- Locates a drone's battery on top of its plastic tank. Datum: tray centre, level with the faces of four threaded bosses; nose toward −y, z up, mm.
- Bosses: M4 at (±92, −60) and (±92, 66). The tank's deck lies 1.5 mm below their faces.
- Bay: 204 mm wide, open at the front, rear wall at y = 129.
- Battery: 170 wide, 245 long, 117 high, 4.5 kg. It can be lifted 10 mm, then leaves forward.
- A 25 mm strap, 1.2 mm thick, runs round battery and tray at y = 39.
- A 3 g landing presses with 132 N.
- Changed many times a day, with wet and gritty hands.
- 500 a year.

The strap holds the battery down, so the tray has to stop it sliding and carry its weight. If the 132 N of a landing bends the floor by 1.5 mm, the tank's deck supports it. One 2 mm sheet of 5052-H32, laser-cut and folded, does this without a special tool, and the alloy bends without cracking.

Four side tabs, 16 mm high, stand 172 mm apart inside, and the end lips 247 mm apart. That leaves 1 mm around the pack. The lips rise 8 mm above the floor, so a 10 mm lift clears them.

The floor is 164 mm wide, narrower than the pack, so the strap can pass round its edges and through the 1.5 mm gap beneath. Ears reach out to the bosses beside the battery, which keeps the screw heads from under it. Rows of slots save weight and let water drain. The sheet is tumbled to take off sharp edges, then anodised.

The model, in FreeCAD:

```python
"""Battery tray."""

import math

import FreeCAD as App
import Part
from FreeCAD import Vector

CLEAR = {2.2: 2.4, 2.5: 2.9, 3: 3.4, 4: 4.5, 5: 5.5, 6: 6.6}  # clearance holes
TRAY_T = 2
TRAY_W = 164
TRAY_L = 242
TRAY_BEND = 2
LIP_H = 8
TAB_H = 16
TRAY_TABS, TRAY_TAB_L = (-98, 98), 30
TRAY_SCREWS = [(x, y) for x in (-92, 92) for y in (-60, 66)]
TRAY_GAP, LIP_GAP, TRAY_LIP_W = 2, 0.5, 130


def slot(x, y, length, width, rotation=0):
    """A round-ended bar of the tray's thickness, centred on (x, y), length overall."""
    r = width / 2
    c = length / 2 - r
    outline = Part.Wire([
        Part.makeLine(Vector(-c, -r, 0), Vector(c, -r, 0)),
        Part.Arc(Vector(c, -r, 0), Vector(c + r, 0, 0), Vector(c, r, 0)).toShape(),
        Part.makeLine(Vector(c, r, 0), Vector(-c, r, 0)),
        Part.Arc(Vector(-c, r, 0), Vector(-c - r, 0, 0), Vector(-c, -r, 0)).toShape(),
    ])
    bar = Part.Face(outline).extrude(Vector(0, 0, TRAY_T))
    return bar.rotated(Vector(0, 0, 0), Vector(0, 0, 1), rotation).translated(Vector(x, y, 0))


def tray_floor():
    floor = Part.makeBox(TRAY_W, TRAY_L, TRAY_T, Vector(-TRAY_W / 2, -TRAY_L / 2, 0))
    ears = [slot(0, y, 2 * TRAY_SCREWS[-1][0] + 14, 14) for y in sorted({y for _, y in TRAY_SCREWS})]
    openings = [Part.makeCylinder(CLEAR[4] / 2, TRAY_T, Vector(x, y, 0)) for x, y in TRAY_SCREWS]
    openings += [slot(x, -90 + 20 * i, 22, 7) for x in (-58, 58) for i in range(10)]
    openings += [slot(x, y, 84, 9, rotation=90) for x in (-30, -10, 10, 30) for y in (-52, 52)]
    return floor.multiFuse(ears).removeSplitter().cut(Part.makeCompound(openings))


def upstand(width, height, flat):
    """A flange that leaves the floor's edge along +x, runs flat and bends up."""
    outer = TRAY_BEND + TRAY_T

    def point(x, z):
        return Vector(x, -width / 2, z)

    def bend_middle(radius):
        d = radius * math.sqrt(0.5)
        return point(flat + d, outer - d)

    side = Part.Wire([
        Part.makeLine(point(0, 0), point(flat, 0)),
        Part.Arc(point(flat, 0), bend_middle(outer), point(flat + outer, outer)).toShape(),
        Part.makeLine(point(flat + outer, outer), point(flat + outer, height)),
        Part.makeLine(point(flat + outer, height), point(flat + TRAY_BEND, height)),
        Part.makeLine(point(flat + TRAY_BEND, height), point(flat + TRAY_BEND, outer)),
        Part.Arc(point(flat + TRAY_BEND, outer), bend_middle(TRAY_BEND), point(flat, TRAY_T)).toShape(),
        Part.makeLine(point(flat, TRAY_T), point(0, TRAY_T)),
        Part.makeLine(point(0, TRAY_T), point(0, 0)),
    ])
    return Part.Face(side).extrude(Vector(0, width, 0))


flanges = []
for a in (0, 180):
    for y in TRAY_TABS:
        tab = upstand(TRAY_TAB_L, TAB_H, TRAY_GAP).translated(Vector(TRAY_W / 2, y, 0))
        flanges.append(tab.rotated(Vector(0, 0, 0), Vector(0, 0, 1), a))
for a in (90, 270):
    lip = upstand(TRAY_LIP_W, LIP_H + TRAY_T, LIP_GAP).translated(Vector(TRAY_L / 2, 0, 0))
    flanges.append(lip.rotated(Vector(0, 0, 0), Vector(0, 0, 1), a))

tray = tray_floor().multiFuse(flanges).removeSplitter()

result = tray
Part.show(result)
```
